This panel covers one end of a pool cleaning robot, above its water nozzle. It keeps the nozzle in place and gives the owner a handhold. Datum: floor level at the robot's centre; Y outward, Z up, X across.

- Nozzle: a cylinder of radius 42.4 mm along Y at Z 135.5. An index rib on top reaches radius 43.1.
- The nozzle's flange, radius 47, has its front face at Y 152. The panel must stop it coming out while it turns 40° each way, and must show the angle.
- The shell offers two posts at X ±50, Y 110, tops at Z 234, with 4.3 mm holes open from below.
- It also has two slots, 16.2 × 2.6 mm, at X ±72, Y 154.6, in a ledge at Z 138.5.
- The deck's edge is at Y 61.5, Z 258; fingers enter between it and the panel.
- Stay inside the side planes X = 143.4 − 0.282 Z.
- Lifting load: 75 N at the handhold.
- Sun and chlorinated water; 60,000 a year.

The panel has to trap a turning nozzle, read its angle and take a hand, so one ASA moulding with a 2.6 mm wall does all three. ASA stands sun and chlorine.

A half cone surrounds the nozzle. Its bore, radius 43.6, clears the index rib by 0.5 mm. Behind it a flat lip stands in front of the flange and overlaps it by 3.4 mm, so the nozzle can't come out until the panel does. Nine grooves on the cone mark every 10°, with longer ones every 20°. The mould opens vertically, so an upper wall square to the cone would be undercut, by 0.18 mm in the grooves at 40°, and would be scraped. The upper wall of every groove off the centre therefore leans 5° open from the vertical, seen along Y.

The top edge ends at Y 88, which leaves 26.5 mm to the deck for fingers. It turns down there by 18.5 mm, which makes a stiff lip. The fingers hook under the lip's lower edge, which is only 2.6 mm thick, and square corners there would dig into wet fingers at 75 N. Both corners are therefore rounded to 1 mm. The rest of the back is open, which lets the core draw straight out.

Two tabs drop into the ledge's slots and locate the foot. Two bosses sit on the posts and take 3.9 mm screws from below, so no screw shows.

The model, in CadQuery:

```python
"""End panel."""

import math
import cadquery as cq

big_pilot = 3.1
corner_r = 1.4
side_lean = 0.282
end_y = 147
ledge_z = 138.5
panel_wall, panel_x = 2.6, 141.6
panel_foot, panel_knee, panel_r, panel_top_y = (162.5, 140), (120, 256.5), 40, 88
cone_y, cone_r, cone_slope, cone_bore = 166, 45.2, 0.6, 43.6
panel_tab, panel_tab_w = (72, 154.6), 16
panel_post, panel_post_z = (50, 110), 234
lip_z, lip_r = 238, 1  # the lower edge of the lip for the fingers, and the radius of its corners
tick_lean = 0.0875  # 5 degrees from the vertical, along which the mould opens
jet_z = 135.5
nozzle_range = 40


def inside_corners(part, least=40):
    """The edges at which the surface turns inward by more than the least angle."""
    found = []
    for edge in part.Edges():
        faces = edge.ancestors(part, "Face").Faces()
        if len(faces) != 2:
            continue
        middle = edge.positionAt(0.5)
        first, second = (face.normalAt(middle) for face in faces)
        if math.degrees(first.getAngle(second)) > least:
            # beside an inward corner, square to its bisector, there is material
            if part.isInside(middle + (first - second).normalized() * 0.01):
                found.append(edge)
    return found


def between_sides(foot_x):
    top_x = foot_x - side_lean * 300
    return (
        cq.Workplane("XZ", origin=(0, 250, 0))
        .polyline([(foot_x, 0), (top_x, 300), (-top_x, 300), (-foot_x, 0)])
        .close()
        .extrude(500)
    )


def panel_body(t):
    """The outer shape of the panel, smaller by t all round."""
    (foot_y, foot_z), (knee_y, top) = panel_foot, panel_knee
    rake = (foot_y - knee_y) / (top - foot_z)
    section = (
        cq.Workplane("YZ", origin=(-120, 0, 0))
        .polyline([
            (foot_y + 20 * rake, foot_z - 20),
            (knee_y, top),
            (panel_top_y, top),
            (panel_top_y - 8, foot_z - 20),
        ])
        .close()
    )
    if t:
        section = section.offset2D(-t)
    mouth = cone_r - t * math.hypot(1, cone_slope)
    cone = (
        cq.Workplane("XY", origin=(0, 0, jet_z))
        .polyline([(0, cone_y - 28), (mouth + 28 * cone_slope, cone_y - 28), (mouth, cone_y), (0, cone_y)])
        .close()
        .revolve(360, (0, 0), (0, 1))
    )
    return (
        section.extrude(240)
        .edges("|X and >Z").edges(">Y").fillet(panel_r - t)
        .edges("|X and >Z").edges("<Y").fillet(max(2.8, t + corner_r + 0.1) - t)
        .intersect(between_sides(panel_x - t))
        .union(cone)
    )


inside, foot_z = panel_body(panel_wall / 2), panel_foot[1]
panel = panel_body(0).cut(panel_body(panel_wall))

# the back is open: a lip for the fingers and a flange on each side remain
opening = (
    cq.Workplane("YZ", origin=(-120, 0, 0))
    .polyline([(60, 100), (173, 100), (140.7, 191), (135, 196), (117.5, 243), (94, 249), (92, lip_z), (60, lip_z)])
    .close()
    .extrude(240)
    .edges(cq.selectors.NearestToPointSelector((0, 117.5, 243)))
    .fillet(30)
)
panel = panel.cut(opening)

keeper = (
    cq.Workplane("YZ", origin=(-52, 0, 0))
    .polyline([(end_y + 5.5, foot_z - 1), (end_y + 7.1, foot_z - 1), (end_y + 7.6, 190), (end_y + 5, 190)])
    .close()
    .extrude(104)
)
panel = panel.union(keeper.intersect(inside))  # holds the nozzle in

panel = panel.cut(cq.Workplane("XY").box(300, 400, foot_z, centered=(True, True, False)))
panel = panel.cut(
    cq.Workplane("XZ", origin=(0, 135, jet_z)).circle(cone_bore).extrude(-(cone_y + 1 - 135))
)

# tabs and screw bosses
tab_z = ledge_z - 3.6
tab = (
    cq.Workplane("XY", origin=(*panel_tab, tab_z))
    .rect(panel_tab_w - 0.6, 2.5 - 0.6)
    .workplane(offset=165 - tab_z)
    .rect(panel_tab_w, 2.5)
    .loft(ruled=True)
    .intersect(inside)
)
post = cq.Workplane(
    obj=cq.Solid.makeCone(8 / 2, 8.7 / 2, 255 - panel_post_z, cq.Vector(*panel_post, panel_post_z))
).intersect(inside)
panel = panel.union(tab.union(post).mirror("YZ", union=True))

panel = panel.newObject(inside_corners(panel.solids().val(), least=35)).fillet(panel_wall / 2)

# the fingers hook under the lip, so both corners of its lower edge are round
panel = (
    panel.edges()
    .filter(lambda e: abs(e.Center().x) < 1 and abs(e.Center().z - lip_z) < 0.1)
    .fillet(lip_r)
)

# the pilot holes have half a degree of draft, and are big_pilot across half way down
pilot = cq.Solid.makeCone(
    (big_pilot + 0.16) / 2, (big_pilot - 0.16) / 2, 16, cq.Vector(*panel_post, panel_post_z - 1)
)
panel = panel.cut(pilot).cut(pilot.mirror("YZ"))

# the scale: a tick for each 10 degrees
for angle in range(-nozzle_range, nozzle_range + 1, 10):
    length = 6.5 if angle % 20 == 0 else 3.5
    groove = [
        (cone_r + d + cone_slope * s, cone_y - s)
        for d, s in ((-0.28, 0.8), (1, 0.8), (1, 0.8 + length), (-0.28, 0.8 + length))
    ]
    start = math.radians(angle - 0.7)
    plane = cq.Plane(
        origin=(0, 0, jet_z),
        xDir=(math.sin(start), 0, math.cos(start)),
        normal=(-math.cos(start), 0, math.sin(start)),
    )
    section = cq.Wire.makePolygon([plane.toWorldCoords(p) for p in groove], close=True)
    panel = panel.cut(
        cq.Solid.revolve(section, [], 1.4, cq.Vector(0, 0, jet_z), cq.Vector(0, 1, jet_z))
    )
    if angle > 0:  # the upper walls, on both sides of the centre, lean open for the mould
        upper_wall = cq.Solid.extrudeLinear(section, [], cq.Vector(-tick_lean, 0, 1))
        panel = panel.cut(upper_wall).cut(upper_wall.mirror("YZ"))

result = panel
```
